Closes the front of a gripper's air cylinder, guides its rod and carries the exchangeable jaw head. Datum: floor of the cylinder's front recess, on the rod axis, x forward.
- Recess: 25.5 mm wide, 5 mm deep, open across the 24 mm thickness. M3 threads at (y, z) = (8.6, 9.3) and (-8.6, -9.3).
- Cylinder bore 20 mm. Air enters by a 1 mm hole at x = -6. The piston comes forward to x = -8.
- Rod 7.96 mm, in a bought bush 8 × 10 × 10 mm. O-rings in stock: 17 × 1.5 and 8 × 1.5.
- The head has a 14 H7 bore and a split clamp from x = 5 to 13, drawn by a screw at 3,750 N.
- A crosshead stops against this part at x = 14.5 with 190 N.
- Rod and head must share one axis. 8 bar, 1,000 a year.

Rod, cylinder and head have to line up, so one piece carries all three seats, and every round face is turned in one chucking. The plate is milled square afterwards. At 25.3 mm it is narrower than the recess, so the 19.96 mm plug alone centres it.

Behind the plug a 16 mm nose leaves a 2 mm ring for the air from the side hole. It ends at x = -7.5, half a millimetre clear of the piston.

The spigot is 13.98 mm across and 9.5 mm long, and its end is the crosshead's stop. The rod seal's groove lies under the clamp and thins the spigot to 1.7 mm, which is why I take 7075-T6 rather than a softer grade. The screw heads sink 3.2 mm into the plate, so the head can sit flat on it.

CAD program (CadQuery, mm):

```python
"""Front flange. Origin: the middle of the face that lies in the body's recess."""

import cadquery as cq

THICK = 24
BORE = 20
LEAD = 0.3  # lead-in chamfers
PLAY = 0.1
SLIP = 0.04
CLOSE = 0.02
M3_CLEAR = 3.4
M3_SEAT = 5.8
RECESS_W, FLANGE_T = 25.5, 5
FLANGE_SCREWS = [(8.6, 9.3), (-8.6, -9.3)]  # y, z
END_GROOVE = (17.6, 2)
ROD_GROOVE = (10.5, 2)
ROD_D, ROD_CLEAR = 8, 8.2
NOSE_D = 16
PLUG_L, PLUG_GROOVE = 5.3, 2.2
FLANGE_W = RECESS_W - 2 * PLAY  # the plug centres the flange, and the recess only clocks it
FLANGE_NOSE, FLANGE_SEAL_X, FLANGE_SEAT = 7.5, 10, 3.2
SPIGOT_D, SPIGOT_L, SPIGOT_EDGE = 14, 9.5, 0.7  # the crosshead lands on its end
GUIDE_D, GUIDE_L = 10, 10  # bush of the rod


def revolved(points):
    """A solid of revolution about X from its closed outline (x, radius)."""
    return cq.Workplane("XY").polyline(points).close().revolve(360, (0, 0, 0), (1, 0, 0))


def turned(profile):
    """A solid of revolution about X from its outline (x, diameter)."""
    ends = [(profile[-1][0], 0), (profile[0][0], 0)]
    return revolved([(x, d / 2) for x, d in profile] + ends)


def groove(x, size, to):
    """A ring groove about X that starts at x; size is its diameter and width, and it is open toward the diameter to."""
    d, w = size
    return revolved([(x, d / 2), (x + w, d / 2), (x + w, to / 2), (x, to / 2)])


PLUG_D = BORE - SLIP
SPIGOT_FIT = SPIGOT_D - CLOSE
FLANGE_PLUG = [
    (-FLANGE_NOSE, NOSE_D - 2 * LEAD), (LEAD - FLANGE_NOSE, NOSE_D), (-PLUG_L, NOSE_D),
    (-PLUG_L, PLUG_D - 2 * LEAD), (LEAD - PLUG_L, PLUG_D), (0, PLUG_D)]
SPIGOT_END = FLANGE_T + SPIGOT_L
SPIGOT = [(FLANGE_T, SPIGOT_FIT), (SPIGOT_END - SPIGOT_EDGE, SPIGOT_FIT), (SPIGOT_END, SPIGOT_FIT - 2 * SPIGOT_EDGE)]
FLANGE_BORE = [
    (-FLANGE_NOSE, GUIDE_D + 2 * LEAD), (LEAD - FLANGE_NOSE, GUIDE_D), (GUIDE_L - FLANGE_NOSE, GUIDE_D),
    (GUIDE_L - FLANGE_NOSE, ROD_CLEAR), (SPIGOT_END, ROD_CLEAR)]
FLANGE_GROOVE_X = -PLUG_GROOVE - END_GROOVE[1]

flange = (
    cq.Workplane("YZ")
    .rect(THICK, FLANGE_W)
    .extrude(FLANGE_T)
    .union(turned(FLANGE_PLUG))
    .union(turned(SPIGOT))
    .cut(turned(FLANGE_BORE))
    .cut(groove(FLANGE_GROOVE_X, END_GROOVE, BORE))
    .cut(groove(FLANGE_SEAL_X, ROD_GROOVE, ROD_D))
    .copyWorkplane(cq.Workplane("YZ", origin=(FLANGE_T, 0, 0)))
    .pushPoints(FLANGE_SCREWS)
    .cboreHole(M3_CLEAR, M3_SEAT, FLANGE_SEAT, depth=FLANGE_T)
)

result = flange
```
